We need a short shaft that carries a robot wrist's drive from a mitre gear to a toothed-belt pulley. Distances run along its axis from the point where the mitre gears' axes cross. The gear, bore 12 mm with a 4 mm key, sits from 12 to 28.5 mm with a 0.5 mm shim behind it. A seal for a 22 mm shaft lies from 37 to 44 mm and keeps grease off the belt. Two 17 × 40 × 12 bearings fill 44 to 68 mm. The pulley, bore 17 mm with a 5 mm key, runs from there to a clamping face at 85 mm; the belt pulls at 82.5 mm with up to about 420 N. Torque reaches 6 N m at 2,900 rpm. The year's need is 600.

Everything slides on from the two ends, so the shaft is thickest in the middle: 12 mm for the gear, 22 mm for the seal, 17 mm for bearings and pulley. The 22 mm part is also the shoulder for the gear's shim on one side and for the bearings on the other.

The shaft runs from 12.5 to 84.5 mm, half a millimetre short of gear and pulley. Washers on M5 screws in both ends therefore clamp the parts and not the shaft. The belt pulls 20.5 mm outside the outer bearing's middle, which bends the 17 mm section by 8.6 N m, or about 18 MPa.

I turn it from tempered 42CrMo4 and mill the two keyways. The seal's track is hardened against wear, and the journals are ground.

CAD program (FreeCAD, mm):

```python
"""Cross shaft."""

import FreeCAD as App
import Part
from FreeCAD import Vector

EDGE = 0.5  # chamfer on turned edges
COARSE = {3: 0.5, 4: 0.7, 5: 0.8, 6: 1, 8: 1.25, 10: 1.5, 12: 1.75, 16: 2, 20: 2.5}
KEYWAY = {4: (4, 2.5, 1.8), 5: (5, 3, 2.3), 6: (6, 3.5, 2.8), 10: (8, 5, 3.3)}  # DIN 6885 by width: height, depth in shaft, in hub
CROSS_BEARING = (17, 40, 12)  # d, od, b
CROSS_SEAL = (22, 36, 7)
TURN_MITRE_Z = (12, 29)
CROSS_SEAT, BELT_Y, PULLEY_SEAT = 44, 76.5, 85  # along the shaft: the bearings' shoulder, the belt's inner edge, the pulley's clamping face


def tap_drill(m):
    return round((m - COARSE[m]) * 20 + 0.01) / 20


def revolved(points):
    """The solid that an outline of (radius, z) sweeps about the z axis."""
    corners = [Vector(r, 0, z) for r, z in points]
    face = Part.Face(Part.makePolygon(corners + corners[:1]))
    return face.revolve(Vector(0, 0, 0), Vector(0, 0, 1), 360)


def keyseat(key, d):
    """The cutter for a key's seat in a shaft of that diameter, on its +x side."""
    w, length, z = key
    depth = KEYWAY[w][1]
    x, r, h = d / 2 - depth, w / 2, (length - w) / 2
    a, b = Vector(x, -r, z - h), Vector(x, -r, z + h)
    c, e = Vector(x, r, z + h), Vector(x, r, z - h)
    outline = Part.Wire([
        Part.LineSegment(a, b).toShape(),
        Part.Arc(b, Vector(x, 0, z + length / 2), c).toShape(),
        Part.LineSegment(c, e).toShape(),
        Part.Arc(e, Vector(x, 0, z - length / 2), a).toShape(),
    ])
    return Part.Face(outline).extrude(Vector(depth + 1, 0, 0))


def end_thread(z, m, way):
    """The cutter for a tapped hole in the end at z, which faces up (way 1) or down (way -1)."""
    thread = 2.5 * m
    depth = thread + 3 * COARSE[m]
    core = tap_drill(m) / 2
    mouth, inward = Vector(0, 0, z), Vector(0, 0, -way)
    wide = Part.makeCylinder(m / 2, thread, mouth, inward)
    drill = Part.makeCylinder(core, depth, mouth, inward)
    tip = Part.makeCone(core, 0, 0.364 * core, mouth + inward * depth, inward)
    return wide.multiFuse([drill, tip]).removeSplitter()


MITRE_BORE, MITRE_KEY = 12, (4, 10, 21)  # key: w, length, its middle along the shaft
CROSS_KEY = (5, 12, BELT_Y)


def make_cross_shaft():
    start, end = TURN_MITRE_Z[0] + 0.5, PULLEY_SEAT - 0.5
    shoulder = TURN_MITRE_Z[1]
    r_mitre, r_seal, r_bearing = MITRE_BORE / 2, CROSS_SEAL[0] / 2, CROSS_BEARING[0] / 2
    shaft = revolved([
        (0, start),
        (r_mitre - EDGE, start),
        (r_mitre, start + EDGE),
        (r_mitre, shoulder),
        (r_seal - EDGE, shoulder),
        (r_seal, shoulder + EDGE),
        (r_seal, CROSS_SEAT - EDGE),
        (r_seal - EDGE, CROSS_SEAT),
        (r_bearing, CROSS_SEAT),
        (r_bearing, end - EDGE),
        (r_bearing - EDGE, end),
        (0, end),
    ])
    for tool in (keyseat(MITRE_KEY, MITRE_BORE), keyseat(CROSS_KEY, CROSS_BEARING[0]),
                 end_thread(start, 5, -1), end_thread(end, 5, 1)):
        shaft = shaft.cut(tool)
    return shaft


result = make_cross_shaft()
Part.show(result)
```
